- Carries liquid or air into or out of a cuvette at one of four wash stations.
- Heights are from the cuvette's inner floor, with the wash head down. The cuvette is 24.5 mm deep and 5.8 x 4.9 mm at the floor.
- The needle is bonded in a sheath with a 1.65 mm bore, from 37.5 to 66.5 mm.
- Three needles end 0.1 mm above the floor. The fourth is set 0.4 mm higher and carries a pressed-on wiper with a 1.55 mm bore.
- A flexible tube, 3 mm outside, pushes over the top and needs at least 12 mm.
- Flow: up to 0.7 ml/s of water in, up to 5 ml/s of liquid out, or about 4 l/min of air out.
- If it strikes, a light spring lets it rise at a few newtons.
- Water, reagent, detergent; all day. 1,600 a year.

All four stations can use the same piece if the head sets the height, so I make one piece of tube and nothing else. It is 316 capillary, 1.6 mm outside and 1.2 mm inside, cut to length and ground at its lower end. 316 stands up to salty reagents and detergent.

The outside fits the sheath's 1.65 mm bore with a thin film of adhesive, and grips the 1.55 mm wiper by 0.05 mm. The thin 0.2 mm wall leaves the widest bore: water at 0.7 ml/s moves at 0.6 m/s, liquid drawn out at 5 ml/s at 4.4 m/s, and 4 l/min of air at about 59 m/s.

The length is 84.4 mm, from 0.1 mm above the floor to 84.5. That leaves 18 mm above the sheath for the tube. Below it, 37 mm stand free. As a strut that length buckles only at about 75 N, far above the spring, so a strike lifts the needle and doesn't bend it.

The lower end is ground at 10 degrees and deburred. The floors of moulded cuvettes vary in height by more than the 0.1 mm gap, so some needles will land, and a square end on a flat floor would shut itself off: that cuvette would not be emptied or flushed. The slant keeps one side 0.28 mm open (1.6 x tan 10°). A landed needle then has a slit of about 0.5 mm², half the area of its bore, so it draws more slowly but isn't shut. A steeper end would leave more liquid behind, because air breaks in at the open side. The 84.4 mm holds for the longer side.

The model, in CadQuery:

```python
"""Wash needle. z = 0 is its lower end, 0.1 above the cuvette's floor (0.5 for the fourth needle).
WASH_TIP and WASH_NEEDLE_TOP are heights above the bench, with the wash head at rest."""

import math
import cadquery as cq

NEEDLE_D = 1.6
WASH_TIP = 307.6
WASH_NEEDLE_TOP = 392
WASH_SLANT = 10  # degrees; keeps a needle open that lands on the floor


def ring_part(outside, bore, height):
    return cq.Workplane("XY").circle(outside / 2).circle(bore / 2).extrude(height)


def make_wash_needle():
    needle = ring_part(NEEDLE_D, 1.2, WASH_NEEDLE_TOP - WASH_TIP + 1).translate((0, 0, -1))  # 1 longer, to be ground off
    slant = math.radians(WASH_SLANT)
    ground = cq.Plane(
        origin=(-NEEDLE_D / 2, 0, 0),
        xDir=(0, 1, 0),
        normal=(math.sin(slant), 0, -math.cos(slant)),
    )
    return needle.cut(cq.Workplane(ground).circle(2 * NEEDLE_D).extrude(NEEDLE_D))  # the longer side ends at z = 0


result = make_wash_needle()
```
